Two joints of a robot arm have hollow servo motors that share this shaft, so we need 600 a year. Distances are from the gear's mounting face, positive toward the gear.

A fixed cable tube, Ø22, runs right through. On the shaft sit:
- brake hub and code ring, bore 32, from −110 to −80
- rear bearing 35 × 47 × 7, −80 to −73, which takes thrust both ways
- magnet rotor, bore 38, −58 to −22, bonded
- front bearing of the same size, −11 to −4, floating
- lip seal for Ø35, −1 to +3
- gear's wave generator, bore 32, +20 to +36
- lip seal for Ø32, +42 to +46

Keys of 3 × 3 × 10 drive the brake and the wave generator. Neighbouring parts stand at −114.5 and +46. Speed is 3,000 rpm, torque up to 5 N m, with grease at the gear end.

The fixed tube sets the size. A Ø25 bore leaves 1.5 mm all round it, and the outside then steps up from both ends: 32, 35, 38 and a 41 mm collar. Every part slides on from its own end, and the rotor stops against the collar.

Torque hardly matters: 5 N m gives about 1 MPa in the Ø32 section. The thinnest place is under the keyways, where 1.7 mm of wall remains, so the keys are sunk only 1.8 mm.

The seals settle the material. At 3,000 rpm the surface under the larger one runs at 5.5 m/s, and a soft shaft would be grooved. I turn the shaft from 42CrMo4, mill the keyways, induction harden it under the seals and grind journals and seats.

A groove at +36 takes the circlip that holds the wave generator. Another behind −110 holds code ring and brake hub against the rear bearing. The shaft is 159 mm long and ends 1 and 0.5 mm short of its neighbours.

The part in FreeCAD (millimetres):

```python
"""Large rotor shaft."""

import FreeCAD as App
import Part
from FreeCAD import Vector

FIT = 0.04  # off a spigot that centres in an H7 seat
SLIP = 0.02  # off a shaft under a keyed hub
TIGHT = 0.01  # k5 journals
LEAD = 0.5  # lead-in chamfer
BREAK = 0.3

# A frameless AC servo on a hollow shaft, with brake and encoder. It hangs from z = 0 toward -z.
# The rear bearing is held both ways by both rings, and takes the wave generator's thrust; the front one floats on a wave washer.
stack = 36
coil = 9  # how far the winding stands out of the stack
bearing_bore, bearing_width = 35, 7
rotor_seat = 38
collar = 41
hub = 32  # the shaft under wave generator, brake and encoder
hub_z = 20  # where the wave generator begins
hollow = 25
key_side, key_length = 3, 10
clip_groove, clip_thickness = 30.8, 1.5  # flat-wire ring SW on the shaft
web = 4  # of the end shield, behind the rear bearing
brake_l = 22
tip_seal_width = 4  # shuts the reducer's grease in on the output side
tip = 42  # where that seal begins

KEY_DEPTH = 0.6  # of a key's side, in the shaft
FRONT_WEB = 2.5
WAVE_WASHER = 1.5
COIL_AIR = 2
CLIP_PLAY = 0.1  # a groove's width over its ring
ENCODER_L, ENCODER_WALL, RING_T, RING_GAP = 11, 2.5, 3, 1  # the code ring runs that gap from the brake and from its board

wall = FRONT_WEB + WAVE_WASHER + bearing_width
stack_z = -(wall + COIL_AIR + coil)
shield_z = stack_z - stack - coil - COIL_AIR - 0.5
bearing_z = shield_z - 3.5  # inner face of the rear bearing
brake_z = bearing_z - bearing_width - web
encoder_z = brake_z - brake_l
ring_z = encoder_z - RING_GAP - RING_T  # the code ring's face that is read; its other face bears on the brake's hub
end = encoder_z - ENCODER_L
hub_top = tip - 6
bush_z = tip + tip_seal_width
key_heights = (hub_z + hub_top) / 2, brake_z - brake_l / 2


def section(points):
    """Half the section of a round body, from its corners: (diameter, height), and a chamfer."""
    corners = [Vector(p[0] / 2, 0, p[1]) for p in points]
    outline = []
    for i, (_, _, *edge) in enumerate(points):
        corner = corners[i]
        if edge:
            for neighbour in (corners[i - 1], corners[(i + 1) % len(corners)]):
                way = neighbour - corner
                outline.append(corner + way * (edge[0] / way.Length))
        else:
            outline.append(corner)
    return Part.Face(Part.makePolygon(outline + outline[:1]))


def turned(outside, inside):
    """Revolves a piece from its two contours, each from the low end to the high one."""
    return section([*outside, *inside[::-1]]).revolve(Vector(0, 0, 0), Vector(0, 0, 1), 360)


def annulus(outer, inner, low, high):
    base = Vector(0, 0, low)
    return Part.makeCylinder(outer / 2, high - low, base).cut(Part.makeCylinder(inner / 2, high - low, base))


def key_slot(z):
    x = hub / 2 - KEY_DEPTH * key_side
    r = key_side / 2
    low, high = z - key_length / 2 + r, z + key_length / 2 - r
    a, b = Vector(x, -r, low), Vector(x, -r, high)
    c, d = Vector(x, r, high), Vector(x, r, low)
    outline = Part.Wire([
        Part.LineSegment(a, b).toShape(),
        Part.Arc(b, Vector(x, 0, high + r), c).toShape(),
        Part.LineSegment(c, d).toShape(),
        Part.Arc(d, Vector(x, 0, low - r), a).toShape(),
    ])
    return Part.Face(outline).extrude(Vector(key_side, 0, 0))


shaft_hub, journal, seat = hub - SLIP, bearing_bore + TIGHT, rotor_seat - FIT
tail, shaft_tip, shoulder = end + ENCODER_WALL + 1, bush_z - 0.5, bearing_z - bearing_width + BREAK
outside = [
    (shaft_hub, tail, BREAK), (shaft_hub, shoulder),
    (journal, shoulder, BREAK), (journal, bearing_z),
    (seat, bearing_z, BREAK), (seat, stack_z),
    (collar, stack_z, BREAK), (collar, -wall - 1, BREAK),
    (seat, -wall - 1), (seat, -wall, BREAK),  # touches the inner ring only
    (journal, -wall), (journal, hub_z, LEAD),
    (shaft_hub, hub_z), (shaft_hub, shaft_tip, LEAD),
]
inside = [(hollow, tail, BREAK), (hollow, shaft_tip, BREAK)]

# Diameter and both flanks of the grooves over the wave generator and behind the code ring.
clip_grooves = [
    (clip_groove, hub_top, hub_top + clip_thickness + CLIP_PLAY),
    (clip_groove, ring_z - clip_thickness - CLIP_PLAY, ring_z),
]

piece = turned(outside, inside)
for groove in clip_grooves:
    piece = piece.cut(annulus(collar, *groove))
for z in key_heights:
    piece = piece.cut(key_slot(z))

result = piece.removeSplitter()
Part.show(result)
```
